- Makes one dancing figure hop, through a steel lever.
- It sits on a 3 mm shaft that turns at 16 rpm, and must be set to any angle. Four hops a turn.
- The lever's pivot lies 16 mm from the shaft at the same height. Its follower has a nose of 0.6 mm radius, whose centre is 8.7 mm from the shaft's axis at the lowest step. The figure moves 2.8 times as far as the nose.
- The figure should rise gently by about 5 mm, then drop freely, with the lever falling away from under it.
- A pressed figure pushes the nose on with 14 N.
- Room: 11 mm from the axis, where the lever arches over the cam; along the shaft, 20 mm to one side of the lever and 6 mm to the other.
- 100 a year.

Five millimetres at the figure is about 1.8 mm at the nose. The four lobes therefore climb from 8.0 to 9.9 mm radius, each on a single arc that rises evenly over nearly a quarter turn.

The drop is cut radial, but the nose must also roll over the lobe's tip and into the root. Over the tip the lever lets the figure down by 0.7 mm in 27 ms; by then it sinks at 71 mm/s, and the lever falls away from under it. With the swing of the lever, the nose is clear of the tip after 3.1°, which at 16 rpm is 32 ms, and the root is open to it after 4.5°, or 47 ms. The figure needs 24 ms more for its 0.7 + 1.7 + 2.8 = 5.2 mm, 51 ms in all, so after its first 0.7 mm it falls freely to the bottom. A drop face that took even 3° of turn would bring the nose down over 6.2°, or 64 ms. The figure would overtake the lever after 4.3 mm, land on it there and be let down the last 0.9 mm. Where the drop meets the next rise, a 0.8 mm radius lets the 0.6 mm nose settle in.

Brass runs well against the steel nose. The blank is turned in one piece with its hub, bored 3.03 mm, and the lobes are milled. The disc is 3 mm wide. The hub, 8 mm across and 7.4 mm long, lies on the roomy side and takes an M2 set screw, so the hop can be timed by turning the cam on its shaft.

The part in build123d (millimetres):

```python
"""Harlequin cam."""

from math import cos, radians, sin, sqrt
from build123d import *

PRESS = 0.03
SPINDLE = 3
CAM_T, CAM_HUB, CAM_HUB_L, CAM_ROOT_R = 3, 8, 7.4, 0.8
HARLEQUIN_CAM = (4, 9, 1.4, 0)  # lobes, flank radius, flank offset, degrees that the drop takes: none, so that the figure falls freely


def polar(radius, angle):
    return radius * cos(radians(angle)), radius * sin(radians(angle))


def shape(points):
    """A face through (x, y); (x, y, r) rounds that corner."""
    face = Face(Wire.make_polygon([p[:2] for p in points]))
    for x, y, radius in (p for p in points if len(p) == 3):
        face = face.fillet_2d(radius, [face.vertices().sort_by_distance((x, y, 0))[0]])
    return face if face.normal_at().Z > 0 else -face


def arcs(points):
    """A face through (x, y); (x, y, xm, ym) is reached by an arc through xm, ym."""
    edges = [Edge.make_three_point_arc(a[:2], b[2:], b[:2]) if len(b) == 4 else Edge.make_line(a[:2], b[:2]) for a, b in zip(points[-1:] + points, points)]
    face = Face(Wire(edges))
    return face if face.normal_at().Z > 0 else -face


def steps(*lengths, bore=0, start=0):
    """Half section (radius, z) of a turned piece from (diameter, length, lead-in at its start, lead-in at its end)."""
    points, z = [(bore / 2, start)], start
    for diameter, length, first, last in ((*s, 0, 0)[:4] for s in lengths):
        r = diameter / 2
        points += [(r - first, z), (r, z + first)] if first else [(r, z)]
        z += length
        points += [(r, z - last), (r - last, z)] if last else [(r, z)]
    return points + [(bore / 2, z)]


def half(points):
    return Plane.XZ * shape(points)


SPINDLE_BORE = SPINDLE + PRESS


def set_screw_hole(radius, z):
    """An M2 hole from +x to the axis."""
    return Solid.make_cylinder(2 / 2, radius + 1, Plane((0, 0, z), z_dir=(1, 0, 0)))


def snail(lobes, radius, offset, drop):
    """Each lobe rises on an arc, and falls along a straight face that takes so many degrees (drop)."""
    pitch = 360 / lobes

    def flank(angle, k):
        off = radians(angle - 90 - pitch / 2)
        return polar(offset * cos(off) + sqrt(radius**2 - (offset * sin(off)) ** 2), angle + k * pitch)

    face = arcs([p for k in range(lobes) for p in (flank(drop, k), (*flank(pitch, k), *flank(pitch / 2, k)))])
    return face.fillet_2d(CAM_ROOT_R, face.vertices().sort_by_distance((0, 0, 0))[:lobes])


profile = snail(*HARLEQUIN_CAM)

with BuildPart() as body:
    extrude(profile, amount=CAM_T)
    revolve(half(steps((CAM_HUB, CAM_HUB_L, 0.3), start=-CAM_HUB_L)))
    Hole(SPINDLE_BORE / 2)
    add(set_screw_hole(CAM_HUB / 2, -CAM_HUB_L / 2), mode=Mode.SUBTRACT)

result = body.part
```
